Behind the knuckles, a wearable claw's frame sits across the hand on two ribs. Design the rear one. Sizes are from the centreline and down from the roll axis, alike on both sides.

- Frame sides, 2.5 mm thick, start 10.75 mm out; cheeks, also 2.5 mm, start 20.75 mm out. Both have lower edges at 33 mm, with slots up to 27 mm. The rib goes on from below.
- Two sliding bars, each 2.75 to 7.75 mm out with its underside at 21.7 mm, need side guidance here.
- A shelf's end tenon: 27.5 to 35 mm out, 17.5 to 20 mm down.
- A 2.5 mm wing on each side: its outer face passes through 44 mm out, 24.5 mm down, and runs outward and down at 38° from vertical. It slides in from below.
- A hand plate's underside lies at 39.5 mm.
- Load: 25 N from the hand, at worst half on each wing, 50 mm out.
- 3,000 a year, used indoors.

Everything that meets this rib is a flat board crossing it, so one laser-cut plate of 2.5 mm MDF with slots can hold it all without glue.

The slots for frame sides and cheeks stop at 27 mm down, where the slots in those boards end. That leaves 12.5 mm of rib below them. With 12.5 N on a wing, the section at the cheek sees 12.5 × 28 = 350 N mm, or 5.4 MPa. If the cheeks give and the frame sides take the whole load, the equal section there sees 12.5 × 38 = 475 N mm, or 7.3 MPa. Thin MDF breaks in bending at over 20 MPa, so both hold.

Between the cheeks the top edge drops to 22 mm, 0.3 mm under the bars. A 5.1 mm tooth in the middle and a narrow one at each side rise 4.5 mm from it and guide each bar with 0.2 mm of play a side.

Outside the cheeks the rib rises to 8.5 mm, which gives depth round the shelf's mortise. It reaches 59.5 mm out to surround the wings, with large outer corners. The middle of the lower edge is flush with the hand plate.

CAD program (build123d, mm):

```python
"""Rear wrist rib."""

from math import cos, radians, sin, tan
from build123d import *

T = 2.5
GRIP = 0.08  # a mortise or lap is this much under the board, set by the kerf offset on a test comb; it holds without glue
PLAY = 0.2  # on each side of a waxed piece that slides
END_PLAY = 0.25  # on each side of a turning plate
LEAD = 0.4  # lead-in on tenons and laps
DRIVE_Y = 4  # the middle of each bar lies half a board further out
TOOL_Y = 8.25
FRAME_Y = TOOL_Y + T
CHEEK_Y = 20.75
LEVER_Y = CHEEK_Y + 3 * T + END_PLAY
DRIVE_MID, LEVER_MID = DRIVE_Y + T / 2, LEVER_Y + T / 2
BAR_Y = DRIVE_MID - T  # each bar is two boards, with its seam at DRIVE_MID
WRIST_TOP, WRIST_WEB, WRIST_LAP, WRIST_BOTTOM = -8.5, -22, -27, -39.5
WRIST_RIB = [(CHEEK_Y + T / 2, WRIST_WEB, 0), (CHEEK_Y + T / 2, WRIST_TOP, 0), (35, WRIST_TOP), (55, -25.5, 8), (59.5, -33.5, 8), (59.5, -39), (50.5, -44.5),
             (48, -44), (44.5, -40.5), (41, -37), (37, -36), (30, WRIST_BOTTOM)]
WRIST_WINDOW = [(27.5, -27.5), (32, -24.5), (37, -29), (27.5, -35)]
HOOK_Z, HOOK_W = (-6, -3.5), 5.5
COMB_TOP = -17.5  # both ribs guide the bars between their teeth
SHELF_Z, SHELF_TENON_Y = -20, (27.5, 35)
WING_AT, WING_LEAN = (44, -24.5), 38  # a point of its outer face
WING_LAP = -6
WING_MOUTH = -22


def rounded(points, radius=0, closed=True):
    """Lines through the points with an arc at each corner; a point is (place, radius), or (place, None) for the common radius."""
    corners = []
    for k, (p, r) in enumerate(points):
        before, after = points[k - 1][0] - p, points[(k + 1) % len(points)][0] - p
        r, half = radius if r is None else r, radians(before.get_angle(after)) / 2
        if not r or half > radians(89) or not closed and k in (0, len(points) - 1):
            corners.append((p, None, p))
            continue
        run = min(r / tan(half), 0.48 * before.length, 0.48 * after.length)
        a, b = before.normalized(), after.normalized()
        corners.append((p + a * run, p + (a + b).normalized() * run * (1 - sin(half)) / cos(half), p + b * run))
    edges = []
    for k, (start, middle, end) in enumerate(corners):
        if middle is not None:
            edges.append(Edge.make_three_point_arc(start, middle, end))
        if closed or k < len(corners) - 1:
            edges.append(Edge.make_line(end, corners[(k + 1) % len(corners)][0]))
    return Wire(edges)


def both(half):
    """A half outline and its mirror image."""
    return [*half, *[(-p[0], *p[1:]) for p in half[::-1] if p[0]]]


class Outline(BaseSketchObject):
    """A polygon with rounded corners; a third number gives a corner its own radius."""

    def __init__(self, points, radius=0, mode=Mode.ADD):
        if sum(a[0] * b[1] - b[0] * a[1] for a, b in zip(points, [*points[1:], points[0]])) < 0:
            points = points[::-1]
        super().__init__(Face(rounded([(Vector(*p[:2]), p[2] if len(p) > 2 else None) for p in points], radius)), mode=mode)


class Strip(Outline):
    """A rectangle between its edges."""

    def __init__(self, x0, x1, y0, y1, radius=0, mode=Mode.ADD):
        super().__init__([(x0, y0), (x1, y0), (x1, y1), (x0, y1)], radius, mode)


class Tenon(Outline):
    """A rectangle with a lead-in at each corner."""

    def __init__(self, x0, x1, y0, y1):
        (x0, x1), (y0, y1) = sorted((x0, x1)), sorted((y0, y1))
        super().__init__([(x0 + LEAD, y0), (x1 - LEAD, y0), (x1, y0 + LEAD), (x1, y1 - LEAD), (x1 - LEAD, y1), (x0 + LEAD, y1), (x0, y1 - LEAD), (x0, y0 + LEAD)])


class Mortise(Strip):
    """The tight hole for a tenon of these edges."""

    def __init__(self, x0, x1, y0, y1):
        (x0, x1), (y0, y1) = sorted((x0, x1)), sorted((y0, y1))
        super().__init__(x0 + GRIP / 2, x1 - GRIP / 2, y0 + GRIP / 2, y1 - GRIP / 2, mode=Mode.SUBTRACT)


class Lap(Outline):
    """An open slot along Y (or X) that grips a board lying about `middle`, from its flared mouth to its floor."""

    def __init__(self, middle, mouth, floor, along="Y"):
        out, half = 1 if mouth > floor else -1, (T - GRIP) / 2
        side = [(half, floor), (half, mouth - out * LEAD), (half + LEAD, mouth), (half + LEAD, mouth + out * LEAD)]
        points = [(middle + a, b) for a, b in both(side)]
        super().__init__(points if along == "Y" else [p[::-1] for p in points], mode=Mode.SUBTRACT)


hooks = False

with BuildPart() as part:
    with BuildSketch() as half:
        Outline([(0, WRIST_BOTTOM, 0), (0, WRIST_WEB, 0), *WRIST_RIB], 2)
        if hooks:
            Strip(LEVER_Y, LEVER_Y + T, WRIST_TOP - 1, HOOK_Z[0])
            with Locations((LEVER_MID, 0)):
                Outline(both([(HOOK_W / 2, HOOK_Z[0], 0.4), (HOOK_W / 2 - 0.8, HOOK_Z[1], 1.8)]))
        Tenon(BAR_Y + 2 * T + PLAY, FRAME_Y + GRIP / 2 - LEAD, WRIST_WEB - 1, COMB_TOP)
        Outline(WRIST_WINDOW, 0.6, Mode.SUBTRACT)
        Lap(FRAME_Y + T / 2, WRIST_WEB, WRIST_LAP)
        Lap(CHEEK_Y + T / 2, WRIST_TOP, WRIST_LAP)
        Mortise(*SHELF_TENON_Y, SHELF_Z, SHELF_Z + T)
        with Locations(Location(WING_AT, WING_LEAN)):
            Lap(-T / 2, WING_MOUTH, WING_LAP)
        mirror(half.sketch, Plane.YZ)
        Tenon(PLAY - BAR_Y, BAR_Y - PLAY, WRIST_WEB - 1, COMB_TOP)
    extrude(amount=T)

result = part.part
```
